Two cast aluminium shells form the body of a tilting camera head. Four of these parts run across the inside and hold them together, so 480 are needed a year.

- Each shell has a flat pad 77 from the joint plane, with a 7 mm reamed hole at least 3 deep. The hole was bored in one set-up with the shell's shaft bearing.
- The parts must keep the pads 154 apart, which sets the squeeze of the gasket in the joint.
- They must also hold the two bearings in line, within a few hundredths.
- An M4 x 20 screw enters from outside each shell, through the reamed hole, and its tip ends 70 from the joint plane.
- The pads are 11 mm across.
- The gasket is placed by four 9 mm eyes, which fit over the bodies of these parts.
- Sealed interior, 0 to 40 °C outside; the shells must come apart for repair.

Spacing and alignment can come from one turned bar. The body is 9 mm in diameter and 154 mm between its shoulders, so the shoulders stop the shells and the gasket is squeezed by a set amount, as long as the screws don't crush the pads. Each shoulder bears on a ring from 7 to 8.4 mm, or 17 mm². At 1 N m a screw pulls with about 1.25 kN, which makes 74 MPa; fully tightened, with some 3 kN, it would make nearly 180 MPa, about where the casting yields. So 1 N m is the limit. A 9 mm body also stays inside the 11 mm pads.

Each end carries a spigot 6.98 mm in diameter and 3 mm long. In the 7 mm reamed hole it has 0.02 mm of play, and since that hole was made together with the bearing seat, four spigots bring the bearings into line, provided that the shoulders are square. If all were 0.01 mm out of square across their 8.4 mm, and the same way, the four bodies would lean together and shift one bearing by 0.18 mm. So both ends are finished between centres, in one clamping.

No lathe tool leaves a sharp corner between spigot and shoulder. A tool radius of 0.2 mm would catch the edge of the reamed hole, which has no chamfer, and hold each pad about 0.14 mm off its shoulder; the gasket is squeezed by only 0.3 mm, and would lose nearly all of it. So the spigot has an undercut at its root, 0.5 mm wide and 0.2 mm deep, which takes in that radius and leaves 1.3 mm of wall there.

M4 threads 12 mm deep at both ends take the 10 mm of screw that arrives, and leave 1.5 mm of wall in the rest of the spigot. I choose 6061-T6: it turns cleanly, and it grows with heat like the cast shells, so the joint keeps its squeeze.

The part in CadQuery (millimetres):

```python
"""Shell tie."""

import cadquery as cq

PITCH = {3: 0.5, 4: 0.7, 5: 0.8, 6: 1, 8: 1.25}
SHELL_PAD = 77
TIE_SPIGOT = (7, 3)
TIE_RELIEF = (0.5, 0.2)  # width and depth of the undercut at the spigot's root, with room for the tool's radius
TIE_D = 9


def tap(body, d, depth):
    """A blind thread, with its core drilled three pitches deeper."""
    body = body.faces(">Z").workplane(origin=(0, 0, 0)).hole(d, depth)
    return body.faces(">Z").workplane(origin=(0, 0, 0)).hole(d - PITCH[d], depth + 3 * PITCH[d])


spigot, end = TIE_SPIGOT[0] / 2 - 0.01, SHELL_PAD + TIE_SPIGOT[1]
root, relief = spigot - TIE_RELIEF[1], SHELL_PAD + TIE_RELIEF[0]
upper = (
    cq.Workplane("XY")
    .circle(TIE_D / 2)
    .extrude(SHELL_PAD)
    .faces(">Z")
    .edges()
    .chamfer(0.3)
    .faces(">Z")
    .workplane(origin=(0, 0, 0))
    .circle(root)
    .extrude(relief - SHELL_PAD)
    .faces(">Z")
    .workplane(origin=(0, 0, 0))
    .circle(spigot)
    .extrude(end - relief)
    .faces(">Z")
    .edges()
    .chamfer(0.4)
)
tie = tap(upper, 4, 12).mirror("XY", union=True)

result = tie
```
